The bell joins shaft, magnets and propeller hub of a drone's direct-drive motor, and turns with them at up to 4,300 rpm. It passes on 10.6 N m and 265 N of lift. 2,000 a year.

Heights are from the hub's seat, downward, on the shaft's axis:
- Hub: flat, 30 mm wide, with four M4 screws at ±15 and ±9 mm.
- Shaft: 12.03 mm where it is pressed in, with an 18 mm head that bears on the hub's seat.
- Spacer on the shaft, 16 mm across: its top at 7.
- Fixed bearing tube, 34 mm across: its top at 8.5.
- Windings, out to 80 mm: top at 13.5. Stator core, 86 mm: top at 16.
- Steel magnet ring, 97 mm outside and 93 mm inside: top at 11. The magnets start at 16.5 and reach in to 87 mm.

The windings need cooling air. Rain and chemical mist get in.

Shaft bore, magnet register and hub seat have to run true to each other, so this is a turned piece: 6061 bar, two chuckings, then milling for vents and threads, and anodising against the mist.

The middle is a pad 54 mm across and 7 mm thick. That gives the shaft a 7 mm press length and the holes for the hub's M4 screws 7 mm of thread. Outside the pad the disc thins to 3 mm, since the rotor's lift doesn't pass through it. Its underside clears the fixed bearing tube by 1.5 mm and the windings by 6.5 mm.

At the rim a register 92.94 mm across and 5 mm long enters the magnet ring. The 0.06 mm of play is for retaining compound, and a shoulder sets the height.

Ten vents, 2.5 mm high, let air out above the windings. Each is one plunge of a 25 mm disc cutter, 6.5 mm deep, which breaks through the 4 mm rim and leaves nearly 10 mm of metal between neighbours.

CAD program (build123d, mm):

```python
"""Motor bell. z runs up the shaft's axis, and the hub's seat lies at z = 91."""

from build123d import *

TAP_DRILL = {3: 2.5, 4: 3.3, 5: 4.2, 6: 5, 8: 6.8}
LEAD_IN = 0.5
BEARING_6001 = (12, 28, 8)
STATOR_Z = (55, 75)
CAN_D = 97
CAN_BORE = 93
CAN_Z = (52, 80)
BELL_BORE, BELL_UNDER, BELL_TOP, PAD_D, PAD_TOP = 89, 84, 87, 54, 91
VENTS, VENT_Z, VENT_H, VENT_CUTTER, VENT_DEPTH = 10, 81, 2.5, 25, 6.5
BOND = 0.06
HUB_SCREWS = [(x, y) for x in (-15, 15) for y in (-9, 9)]


def outline(corners):
    """A flat face through corners (x, y) or (x, y, radius)."""
    turning = sum(a[0] * b[1] - a[1] * b[0] for a, b in zip(corners, [*corners[1:], corners[0]]))
    with BuildSketch() as sketch:
        Polygon(*[c[:2] for c in corners[::1 if turning > 0 else -1]], align=None)
        for x, y, radius in (c for c in corners if len(c) == 3):
            fillet(sketch.vertices().sort_by_distance((x, y, 0))[0], radius)
    return sketch.face()


def level(z, x=0, y=0):
    return Plane(origin=(x, y, z))


def turn(profile, plane=Plane.XY, mode=Mode.ADD):
    """Revolves corners (radius, height) about the plane's normal."""
    revolve(plane.location * Plane.XZ.location * outline(profile), Axis(plane.origin, plane.z_dir), mode=mode)


def hole(at, along, d, depth):
    return dict(at=tuple(at), along=tuple(along), d=d, depth=depth)


def tapped(at, along, size, thread, depth):
    return dict(hole(at, along, TAP_DRILL[size], depth), tap=size, tap_depth=thread)


def drill(holes):
    """Drilled holes with their points; threads at the major diameter."""
    for h in holes:
        plane, r, depth = Plane(origin=h["at"], z_dir=h["along"]), h.get("ream", h["d"]) / 2, h["depth"]
        mouth = [(h["tap"] / 2, -1), (h["tap"] / 2, h["tap_depth"]), (r, h["tap_depth"])] if "tap" in h else [(r, -1)]
        turn([(0, -1), *mouth, (r, depth), (0, depth + 0.6 * r)], plane, Mode.SUBTRACT)


DOWN = (0, 0, -1)
BORE_6001, OUTER_6001, WIDTH_6001 = BEARING_6001


def slots(count, radius, z, start=0):
    """A ring of slots, each one plunge of a disc cutter whose centre stops at the radius."""
    with BuildSketch(level(z)) as ring:
        with PolarLocations(radius, count, start):
            Circle(VENT_CUTTER / 2)
    extrude(ring.sketch, VENT_H, mode=Mode.SUBTRACT)


REGISTER_R = (CAN_BORE - BOND) / 2
BELL_TOP_SIDE = [(PAD_D / 2 - LEAD_IN, PAD_TOP), (PAD_D / 2, PAD_TOP - LEAD_IN), (PAD_D / 2, BELL_TOP), (CAN_D / 2 - 1.5, BELL_TOP), (CAN_D / 2, BELL_TOP - 1.5)]
BELL_REGISTER = [(REGISTER_R - LEAD_IN, STATOR_Z[1]), (REGISTER_R, STATOR_Z[1] + LEAD_IN), (REGISTER_R, CAN_Z[1]), (CAN_D / 2, CAN_Z[1])]
BELL_INSIDE = [(BELL_BORE / 2, STATOR_Z[1]), (BELL_BORE / 2, BELL_UNDER), (BORE_6001 / 2, BELL_UNDER), (BORE_6001 / 2, PAD_TOP)]
VENT_R = CAN_D / 2 - VENT_DEPTH + VENT_CUTTER / 2
BELL_HOLES = [tapped((x, y, PAD_TOP), DOWN, 4, PAD_TOP - BELL_UNDER, PAD_TOP - BELL_UNDER + 1) for x, y in HUB_SCREWS]

with BuildPart() as p:
    turn(BELL_INSIDE + BELL_TOP_SIDE + BELL_REGISTER[::-1])
    slots(VENTS, VENT_R, VENT_Z)
    drill(BELL_HOLES)

result = p.part
```
